Thumb and forefinger turn this surface to shift gears, often wet or gloved, with up to 1.5 N m.

It covers a glass-filled polypropylene core. Heights are from the fixed grip's inboard end, which is 34.6 mm across and stands still. The core runs from 2.4 mm (radius 15.8) nearly straight to 38 mm (16.25), then flares to radius 25.2 at 45.7 mm and ends at 46.7 mm. Six ribs on it reach 17 mm radius between 28 and 40 mm.

At the outboard end a still flange, 30.4 mm across, lies between 0 and 2 mm. At the inboard end there is a still cup of 24.9 mm radius from 47.5 mm up, and a cover's edge at 51 mm. The grip may move 0.4 mm along the bar and must not rub. Mud should be kept out at both ends. 50,000 a year.

Grip in the wet comes from softness and shape together, so I mould TPE over the core; the core's six ribs key it against turning.

The outside flares from about 35 mm across beside the fixed grip to 55 mm at the rim, which gives the fingers a larger lever and a stop. Six hollows take the fingertips. They leave about 1.6 mm of rubber at the neck and about 1 mm over the core's shoulder at 43 mm, where fingers push and wear. For that the hollows' floor lies at radius 25.2 at 43.5 mm; at 24.6 it would leave only about 0.7 mm over the shoulder, which is thin. Between them stand six wedges with slanting V-grooves 0.6 mm deep. The mould's four jaws form this pattern, and its shallow cuts let the rubber strip. The hollows get an etched grain.

Both ends reach past the core as seals without contact. The inboard lip overlaps the cup by 2.5 mm and the outboard one the flange by 1 mm, each with about 0.5 mm of air round it. There is 1 mm to the fixed grip and about 0.9 mm to the cover, more than the 0.4 mm of movement.

The part in FreeCAD (millimetres):

```python
"""Twist rubber. Inboard is up, and z = 0 lies 50.5 mm above the fixed grip's inboard end.

Only GRIP_TOP and HEAD_Z count from the fixed grip's outboard end."""

import FreeCAD as App
import Part
from FreeCAD import Vector
from math import cos, radians, sin, sqrt, tan

DRAFT = 0.6
PLAY = 0.1
GAP = 0.3
RUN_GAP = 0.8  # ahead of the twist grip: twice the 0.4 mm that it may move along the bar
GRIP_TOP = 101
GRIP_EDGE = 0.5
GROOVE_DEPTH = 0.6
GROOVE_ANGLE = 87
CATCH_FLANGE = 2
CATCH_FLANGE_R = 15.2
HEAD_Z, GRIP_GAP = 151.5, 1
JOINT_Z = GRIP_TOP - HEAD_Z
TWIST_END = JOINT_Z + GRIP_GAP
TWIST_RIM_R, TWIST_RIM_EDGE, TWIST_RIM_ARC, TWIST_END_R = 27.5, 0.7, 14, 17.4
FLARE = ((27, -6), (23.1, -11), (20.9, -16.5), (20.1, -23), (18.9, -33), (17.8, -42), (TWIST_END_R, TWIST_END + GRIP_EDGE))
WEDGES, FRONT = 6, -90
HOLLOW = (  # height, left and right edge in degrees from the front, radius at the edges and at the floor
    (-4.6, -2, 55, 28.6, 28.2), (-7, -3, 53, 26.2, 25.2), (-11, -6, 49, 23.1, 20.7), (-16, -10, 42, 21, 18.6),
    (-21, -13, 35, 20.3, 18), (-27, -7, 25, 19.7, 17.7), (-33, 0, 15, 18.9, 17.6), (-38, 5, 10, 18.5, 18.4))
HOLLOW_SECTION = (  # share of the width, and of the rise from the floor
    (-0.05, 1.35), (0, 1), (0.13, 0.25), (0.5, 0), (0.84, 0.25), (1, 1), (1.05, 1.35))
WEDGE_GROOVES = (  # degrees and height where each starts, degrees where it ends at the wedge's foot
    (-22, -22.5, 4), (-27.5, -26, -5), (-33, -29.5, -14), (-38.5, -32.5, -23), (-43.5, -35.5, -32), (-47, -39.5, -41))
WEDGE_FOOT = -45
COVER_Z = 0.3
COVER_R = 25.4
RIM_Z = -3
CORE_END = JOINT_Z + CATCH_FLANGE + 0.4
CORE_RIM = RIM_Z - RUN_GAP
CORE_R = 25.2
CORE_OUTSIDE = ((15.8, CORE_END), (16.25, -12.5), (18.2, -9.9), (22.8, -7.6), (CORE_R, -4.8), (CORE_R, CORE_RIM))
CORE_BORE_R, CORE_KEY_R, CORE_KEY_ANGLE, CORE_KEY_Z, CORE_KEY_L = 14.7, 17, 7, -10.5, 12

ORIGIN, X_AXIS, Z_AXIS = Vector(0, 0, 0), Vector(1, 0, 0), Vector(0, 0, 1)


def polar(r, angle):
    return r * cos(radians(angle)), r * sin(radians(angle))


def pattern(shape, count, start=0):
    return [shape.rotated(ORIGIN, Z_AXIS, start + 360 * k / count) for k in range(count)]


def spline(points, **options):
    curve = Part.BSplineCurve()
    curve.interpolate(Points=points, **options)
    return curve


def loft(sections):
    """Smooth solid through closed wires."""
    return Part.makeLoft(sections, True, False, False, 8)


def vee(depth, angle):
    """Corners of a V-cut's section, from its point to just clear of the surface at x = 0."""
    half = (depth + GAP) * tan(radians(angle / 2))
    return (-depth, 0), (GAP, -half), (GAP, half)


def groove(stations):
    """A V-groove along z through (radius, degrees, height) stations on a surface; it runs out at both ends."""
    sections = []
    for k, (r, angle, z) in enumerate(stations):
        lift = GROOVE_DEPTH + 0.05 if k in (0, len(stations) - 1) else 0
        place = App.Placement(Vector(*polar(r + lift, angle), z), App.Rotation(Z_AXIS, angle))
        corners = [place.multVec(Vector(x, y, 0)) for x, y in vee(GROOVE_DEPTH, GROOVE_ANGLE)]
        sections.append(Part.makePolygon(corners + corners[:1]))
    return loft(sections)


def radius_at(outline, z):
    """Radius of a falling outline at a height, by bisection."""
    low, high = outline.FirstParameter, outline.LastParameter
    for _ in range(40):
        middle = (low + high) / 2
        if outline.value(middle).z > z:
            low = middle
        else:
            high = middle
    return outline.value(low).x


mouth, top = CATCH_FLANGE_R + 2 * GAP, COVER_Z - RUN_GAP
rim = (TWIST_RIM_R, top - TWIST_RIM_EDGE)
flare = spline([Vector(r, 0, z) for r, z in FLARE])
inside = Part.makePolygon([Vector(r, 0, z) for r, z in (
    FLARE[-1], (TWIST_END_R - GRIP_EDGE, TWIST_END), (mouth, TWIST_END), (mouth - PLAY, CORE_END), *CORE_OUTSIDE,
    (COVER_R - PLAY, CORE_RIM), (COVER_R, top), (TWIST_RIM_R - TWIST_RIM_EDGE, top), rim)])

arc_start, arc_end = Vector(rim[0], 0, rim[1]), Vector(FLARE[0][0], 0, FLARE[0][1])
chord = arc_end - arc_start
bulge = TWIST_RIM_ARC - sqrt(TWIST_RIM_ARC ** 2 - (chord.Length / 2) ** 2)
outward = Vector(-chord.z, 0, chord.x).normalize()
arc = Part.Arc(arc_start, (arc_start + arc_end) * 0.5 + outward * bulge, arc_end)

profile = Part.Wire([flare.toShape(), inside, arc.toShape()])
rubber = Part.Face(profile).revolve(ORIGIN, Z_AXIS, 360)

# a key rib of the twist core under each ridge
key_end = CORE_KEY_Z - CORE_KEY_L
key_section = Part.makePolygon([Vector(r, 0, z) for r, z in (
    (CORE_BORE_R + 1, CORE_KEY_Z),
    (CORE_KEY_R, CORE_KEY_Z),
    (CORE_KEY_R - CORE_KEY_L * tan(radians(DRAFT)), key_end),
    (CORE_BORE_R + 1, key_end),
    (CORE_BORE_R + 1, CORE_KEY_Z))])
key = Part.Face(key_section).revolve(ORIGIN, Z_AXIS, 2 * CORE_KEY_ANGLE).rotated(ORIGIN, Z_AXIS, -CORE_KEY_ANGLE)
for side, y in (-1, -5), (1, 0):
    flank = (
        Part.makeBox(CORE_KEY_R + 1, 5, CORE_KEY_L + 2, Vector(0, y, -CORE_KEY_L - 1))
        .rotated(ORIGIN, X_AXIS, -side * DRAFT)
        .rotated(ORIGIN, Z_AXIS, side * CORE_KEY_ANGLE / 2)
        .translated(Vector(0, 0, CORE_KEY_Z))
    )
    key = key.cut(flank)
rubber = rubber.cut(pattern(key, WEDGES, FRONT + WEDGE_GROOVES[0][0]))

sections = []
for z, left, right, edge, floor in HOLLOW:
    points = [
        Vector(*polar(floor + (edge - floor) * rise + 0.2 * (rise > 1), FRONT + left + (right - left) * along), z)
        for along, rise in HOLLOW_SECTION]
    outer = Vector(*polar(edge + 14, FRONT + (left + right) / 2), z)
    sections.append(Part.Wire([
        spline(points, Parameters=[float(along) for along, _ in HOLLOW_SECTION]).toShape(),
        Part.LineSegment(points[-1], outer).toShape(),
        Part.LineSegment(outer, points[0]).toShape(),
    ]))
rubber = rubber.cut(pattern(loft(sections), WEDGES))

for start, height, end in WEDGE_GROOVES:
    stations = [(FRONT + start + (end - start) * k / 4, height + (WEDGE_FOOT - height) * k / 4) for k in range(5)]
    rubber = rubber.cut(pattern(groove([(radius_at(flare, z), angle, z) for angle, z in stations]), WEDGES))

result = rubber
Part.show(result)
```
